- The surface that a user of a standing aid leans on and works at, seated or standing. It should take both forearms, at least 550 mm wide.
- Datum: the middle of the top surface, 166 mm in front of the rear corners.
- Two bars, 520 × 40 mm, are glued underneath, centred 84 mm in front and 76 mm behind.
- A foam bolster for the chest covers the rear edge. It is 31 mm thick, centred on the top surface, and curved on a radius of 336 mm about a point 442 mm behind the datum.
- A control panel stands 171 mm in front of the datum; stay behind it.
- Load: 300 N of leaning at the middle.
- Pencils and cups shouldn't slide off while driving. Wiped with disinfectant daily.
- 300 a year.

A large, shallow shell at 300 a year suits vacuum forming: one raised tool, with the skirt trimmed on a router. ABS forms well and takes glue.

The tray is 624 × 332 mm with a 3 mm wall. Between the bars 120 mm is free; 300 N spread over 400 mm of forearm gives about 15 MPa there.

The rear edge is hollowed on a radius of 332 mm, so it runs inside the bolster along its whole curve. The skirt is 16 mm deep, which ends it level with the bolster's underside and stiffens the rim. In front it hangs lower as an apron, 42 mm deep, and at each side as a 33 mm flap.

One raised bead, 4 mm high and 18 mm wide, stops a pencil. The bolster does the same behind. The bead is centred 18 mm inside the edge and runs round all four corners from one end of the bolster to the other. Separate beads along the front and sides would leave about 130 mm open at each front corner, and about 85 mm between each side bead and the bolster, so an 80 mm cup or a short pencil could slide off. The bead's ends lie 203 mm to each side of the middle, which keeps them 1 mm clear of the bolster's round ends. The skirt leans 3° so that the shell leaves the tool, and the front edge stays 5 mm behind the panel.

CAD program (FreeCAD, mm):

```python
"""Tray. Origin in the middle, at the height of the apron's lower edge."""

import FreeCAD as App
import Part
from FreeCAD import Vector
from math import atan2, cos, degrees, radians, sin, sqrt, tan

SIDES = (1, -1)  # left, right
SKIN = 3  # wall of the formed shell
TRAY_Z, TRAY_LOW, TRAY_DRAFT, TRAY_EDGE = 898, 856, 3, 6
TRAY_HALF, TRAY_Y, TRAY_CORNERS = 312, (230, 562), (64, 30)
TRAY_HEM, TRAY_FLAP, FLAP_Y, APRON_X = 882, 865, (328, 536), (150, 186)
BEAD_H, BEAD_W, BEAD_TAPER = 4, 18, 50
BEAD_IN, BEAD_END = 18, 203  # from the edge to the bead's middle; from the tray's middle to the bead's ends, 1 clear of the bolster
CHEST_R = 336
CHEST_Y = 502


def outline(arcs, z):
    """A closed wire at height z through the arcs (x, y, radius, from angle, to angle), with straight lines between them."""
    def point(arc, angle):
        x, y, radius = arc[:3]
        return Vector(x + radius * cos(radians(angle)), y + radius * sin(radians(angle)), z)

    edges = []
    for arc, following in zip(arcs, arcs[1:] + arcs[:1]):
        start, end = arc[3:]
        edges.append(Part.Arc(point(arc, start), point(arc, (start + end) / 2), point(arc, end)).toShape())
        here, there = point(arc, end), point(following, following[3])
        if here.distanceToPoint(there) > 1e-6:
            edges.append(Part.LineSegment(here, there).toShape())
    return Part.Wire(edges)


def both_halves(half):
    return half + [(-c[0], *c[1:]) for c in half[::-1]]


def prism(points, direction):
    return Part.Face(Part.makePolygon(points + points[:1])).extrude(direction)


def tapered(plan, inset, z, height, taper):
    """A solid from the plan at height z, narrowing towards z + height."""
    narrowed = inset + abs(height) * tan(radians(taper))
    return Part.makeLoft([plan(inset, z), plan(narrowed, z + height)], True, True)


TRAY_MID = sum(TRAY_Y) / 2
CHEST_CENTRE = CHEST_Y + CHEST_R


def corner_arcs(inset):
    """The plan's corners: rear right, rear left, front left, front right."""
    front_r, rear_r = TRAY_CORNERS
    front_x, front_y = TRAY_HALF - front_r, TRAY_Y[0] - TRAY_MID + front_r
    rear_x, rear_y = TRAY_HALF - rear_r, TRAY_Y[1] - TRAY_MID - rear_r
    return [
        (rear_x, rear_y, rear_r - inset, 0, 90),
        (-rear_x, rear_y, rear_r - inset, 90, 180),
        (-front_x, front_y, front_r - inset, 180, 270),
        (front_x, front_y, front_r - inset, 270, 360),
    ]


def full_plan(inset, z):
    """The tray's plan before its rear edge is hollowed."""
    return outline(corner_arcs(inset), z)


def tray_plan(inset, z):
    hollow_r, round_r = CHEST_R - 4, 60
    hollow_y = CHEST_CENTRE - TRAY_MID
    round_y = TRAY_Y[1] - TRAY_MID - round_r
    round_x = sqrt((hollow_r + round_r) ** 2 - (hollow_y - round_y) ** 2)
    angle = degrees(atan2(hollow_y - round_y, round_x))
    corners = corner_arcs(inset)
    hollow = [
        (round_x, round_y, round_r - inset, 90, 180 - angle),
        (0, hollow_y, hollow_r + inset, -angle, angle - 180),
        (-round_x, round_y, round_r - inset, angle, 90),
    ]
    return outline(corners[:1] + hollow + corners[1:], z)


def bead_form(z, shrink=0):
    """The bead on a surface at that height, open behind for the bolster; shrink: how much narrower it is than its outer face."""
    half, end, slope = (BEAD_W - shrink) / 2, BEAD_END + shrink / 2, BEAD_H * tan(radians(BEAD_TAPER))
    bead = tapered(full_plan, BEAD_IN - half, z, BEAD_H, BEAD_TAPER)
    bead = bead.cut(tapered(full_plan, BEAD_IN + half - slope, z + BEAD_H, -BEAD_H, BEAD_TAPER))
    gap = both_halves([(end, z), (end + slope, z + BEAD_H)])
    return bead.cut(prism([Vector(x, 100, h) for x, h in gap], Vector(0, 100, 0)))


def tray_form(under=0, below=0):
    """The tray as a solid, from its lowest edge up; under: how far inside its outer face; below: how far it runs on down."""
    top, shrink = TRAY_Z - TRAY_LOW - under, 2 * under * tan(radians(20))
    form = tapered(tray_plan, under - below * tan(radians(TRAY_DRAFT)), -below, top + below, TRAY_DRAFT)
    rim = [e for e in form.Edges if e.CenterOfMass.z > top - 0.01]
    form = form.makeFillet(TRAY_EDGE - under, rim)
    return form.fuse(bead_form(top, shrink)).removeSplitter()


hem, flap, front, rear = TRAY_HEM - TRAY_LOW, TRAY_FLAP - TRAY_LOW, FLAP_Y[0] - TRAY_MID, FLAP_Y[1] - TRAY_MID
piece = tray_form().cut(tray_form(SKIN, 1))

# the skirt is trimmed to its hem, except for the apron in front and a flap on each side
trim = Part.makeBox(700, 400, hem + 2, Vector(-350, -200, -2))
apron = both_halves([(APRON_X[1], hem), (APRON_X[0], 0), (APRON_X[0], -2)])
trim = trim.cut(prism([Vector(x, -150, z) for x, z in apron], Vector(0, -50, 0)))
flaps = [(front - hem + flap, hem), (front, flap), (rear, flap), (rear + hem - flap, hem)]
for s in SIDES:
    trim = trim.cut(prism([Vector(s * (TRAY_HALF - 14), y, z) for y, z in flaps], Vector(s * 30, 0, 0)))

result = piece.cut(trim).removeSplitter()
Part.show(result)
```
